A delivery robot's lidar looks out just above a 4 mm deck, and its body has to hang through that deck from below. The lidar weighs 190 g, is 76 mm in diameter, and has four M3 threads in its underside at (±20, ±20) from its axis; its lead leaves the side toward the rear, 6 mm above the underside. That underside lies 12 mm below the deck's lower face. The deck has a 79 mm hole on the same axis and 3.4 mm holes at (±56, ±20), x being across the robot, and once the base is closed its screws can be reached only from above. The scan must stay level when the robot rolls over sills. We build 300 robots a year with one lidar each.

The job is a level seat 12 mm under a plate, fixed from above. A hat section in 1.5 mm steel does it with four bends: a seat in the middle, two legs, and two flanges under the deck. At this number, laser cutting and bending need no tool of their own.

The legs stand at ±42 mm. Inside them 41.25 mm is free on each side, so the 38 mm radius of the lidar clears both the legs and the bends' inner radius. The section is open to front and rear, which lets the lead out without a hole.

At 60 mm wide, the seat sags about 0.03 mm under five times the lidar's weight, so the scan stays level. Four plain holes take the lidar's screws from below before fitting. The flanges carry clinch nuts at ±56 mm, so the deck's screws go in from above with no spanner underneath. Zinc plating is enough indoors.

CAD program (FreeCAD, mm):

```python
"""Lidar hanger."""

import math
import FreeCAD as App
import Part
from FreeCAD import Vector


def both(*points):
    """Each point and its mirror image across the robot's middle."""
    return [(side * x, *rest) for x, *rest in points for side in SIDES]


def corners(x, y):
    return both((x, -y), (x, y))


SIDES = (-1, 1)
CLEAR = {2: 2.4, 3: 3.4, 4: 4.5, 5: 5.5, 6: 6.6}  # clearance holes, ISO 273 medium
CLINCH_HOLE = {3: 4.2, 4: 5.4, 5: 6.4}
BASE_TOP = 210
LIDAR_Z = 198
LIDAR_SCREWS, HANGER_T, LIDAR_HANGER, LIDAR_HANGER_SCREWS = corners(20, 20), 1.5, (42, 63, 60), corners(56, 20)


def strip(points, thickness, radius):
    """A band of even thickness along a line of straights and bends; radius is the middle line's."""
    points = [Vector(x, 0, z) for x, z in points]
    ways = [(b - a).normalize() for a, b in zip(points, points[1:])]

    def aside(way, side):
        return Vector(-way.z, 0, way.x) * (side * thickness / 2)

    def across(end, way):
        return Part.LineSegment(*[end + aside(way, side) for side in SIDES]).toShape()

    borders = []
    for side in SIDES:
        border = []
        here = points[0] + aside(ways[0], side)
        for corner, come, go in zip(points[1:], ways, ways[1:]):
            angle = come.getAngle(go)
            cut = radius * math.tan(angle / 2)
            start = corner - come * cut + aside(come, side)
            end = corner + go * cut + aside(go, side)
            inward = (go - come).normalize()
            centre = corner + inward * (radius / math.cos(angle / 2))
            middle = centre - inward * (start - centre).Length
            border.append(Part.LineSegment(here, start).toShape())
            border.append(Part.Arc(start, middle, end).toShape())
            here = end
        border.append(Part.LineSegment(here, points[-1] + aside(ways[-1], side)).toShape())
        borders.append(border)
    right, left = borders
    edges = right + [across(points[-1], ways[-1])] + left[::-1] + [across(points[0], ways[0])]
    return Part.Face(Part.Wire(edges))


def fold(points, thickness, width):
    """Bent sheet, about its middle line; the inside radius is one thickness."""
    profile = strip(points, thickness, 1.5 * thickness)
    return profile.translated(Vector(0, -width / 2, 0)).extrude(Vector(0, width, 0))


def bore(shape, spots, diameter):
    """Holes right through the piece, along z."""
    return shape.cut([Part.makeCylinder(diameter / 2, 800, Vector(x, y, -400)) for x, y in spots])


half, (leg, reach, width) = HANGER_T / 2, LIDAR_HANGER
low, high = -half, BASE_TOP - LIDAR_Z - half
hanger = fold([(-reach, high), (-leg, high), (-leg, low), (leg, low), (leg, high), (reach, high)], HANGER_T, width)
hanger = bore(hanger, LIDAR_SCREWS, CLEAR[3])
hanger = bore(hanger, LIDAR_HANGER_SCREWS, CLINCH_HOLE[3])

result = hanger
Part.show(result)
```
